Design the support for the battery of an electric survey aircraft. Use the support's own plane, with x aft and y sideways; the plane falls 9° toward the nose.

- Battery: 210 x 122 x 92 mm, 4.2 kg, from x -168 to 42. Two straps, 20 mm wide, go round it and the support at x -147 and -42.
- Frames carry it from below, with screw bosses for 2.9 mm tapping screws at x -178, y ±39; x -120, y ±67; and x -15, y ±67. A bracket 60 mm wide supports the rear end and has a stop at x 42.
- A front stop stands on it at x -170, with two 5 mm pegs at x -179, y ±15.
- The fuselage leaves 65 mm each side of the centre at x -187, and 75 mm from x -162 aft, but a frame's web near x -126 leaves only 73.5 mm.
- The leg screws are driven from above; their path crosses the plane near x 10, y ±40.

The worst load is a 4 g pull-out, 165 N. Sixty a year.

Everything touches this support in one plane, so a flat plate is enough. I cut it by laser from 2 mm phenolic laminate, and all holes and slots come in the same pass.

The plate is 146 mm wide under the battery, which takes in the outer screws and leaves room for the strap slots. Ahead it narrows with the fuselage. Behind x -1 it shrinks to a tongue 60 mm wide, which rests on the bracket and leaves the drivers' path to the leg screws free.

Four windows take out about 20 g. They lie between the supports, so I check the plate there. Half the 165 N falls on the 105 mm span: 82 x 105 / 8 = 1,080 N mm. The 58 mm of plate left beside the windows has 39 mm³ of section modulus, which gives 28 MPa, well within the laminate's strength.

The strap slots are 21.2 x 3.2 mm, close beside the battery, so the straps pull straight down. Screw holes are 3.5 mm and peg holes 5.3 mm.

CAD program (CadQuery, mm):

```python
"""Battery tray. The straps go round it and the battery."""

import cadquery as cq

SIDES = (-1, 1)  # left, right
SEAT = 0.3
SHEET = 2
LARGE_CLEAR = 3.2
TRAY_HALF, TRAY_END_HALF, TRAY_SCREWS = 73, 30, [(-178, 39), (-120, 67), (-15, 67)]
BATTERY, BATTERY_X = (210, 122, 92), -63  # twelve pouch cells of 187 x 87 x 9.6 stand on edge in it, their tabs and the fuse aft
STRAP_X = (-147, -42)
STRAP_W = 20
STRAP_T = 1.2
STOP_X, REAR_STOP_X, STOP_PEGS, STOP_PEG_D = BATTERY_X - BATTERY[0] / 2 - 2, BATTERY_X + BATTERY[0] / 2, [(-9, -15), (-9, 15)], 5


def oblongs(centres, length, width, radius):
    """Sheet-thick blocks with rounded corners, to cut slots and windows."""
    return (
        cq.Workplane("XY")
        .pushPoints(centres)
        .rect(length, width)
        .extrude(SHEET)
        .edges("|Z")
        .fillet(radius)
    )


TRAY_SPOTS = [(x, s * y) for x, y in TRAY_SCREWS for s in SIDES]


def both_sides(half):
    return [*half, *((x, -y, r) for x, y, r in reversed(half))]


strap = BATTERY[1] / 2 + STRAP_T / 2
edge = both_sides([(STOP_X - 17, 43, 5), (-162, 68, 8), (-140, TRAY_HALF, 30), (-8, TRAY_HALF, 4), (-1, TRAY_END_HALF, 5), (REAR_STOP_X - 0.3, TRAY_END_HALF, 3)])

plate = cq.Workplane("XY").polyline([c[:2] for c in edge]).close().extrude(SHEET)
for x, y, radius in edge:
    plate = plate.edges(cq.selectors.NearestToPointSelector((x, y, SHEET / 2))).fillet(radius)

slots = oblongs([(x, s * strap) for x in STRAP_X for s in SIDES], STRAP_W + 1.2, 3.2, 0.5)
plate = plate.cut(slots)
for x0, x1 in ((-160, -130), (-108, -58)):
    windows = oblongs([((x0 + x1) / 2, s * 29) for s in SIDES], x1 - x0, 44, 6)
    plate = plate.cut(windows)

screw_holes = cq.Workplane("XY").pushPoints(TRAY_SPOTS).circle((LARGE_CLEAR + 0.3) / 2).extrude(SHEET)
peg_holes = (
    cq.Workplane("XY")
    .pushPoints([(STOP_X + x, y) for x, y in STOP_PEGS])
    .circle((STOP_PEG_D + SEAT) / 2)
    .extrude(SHEET)
)

result = plate.cut(screw_holes).cut(peg_holes)
```
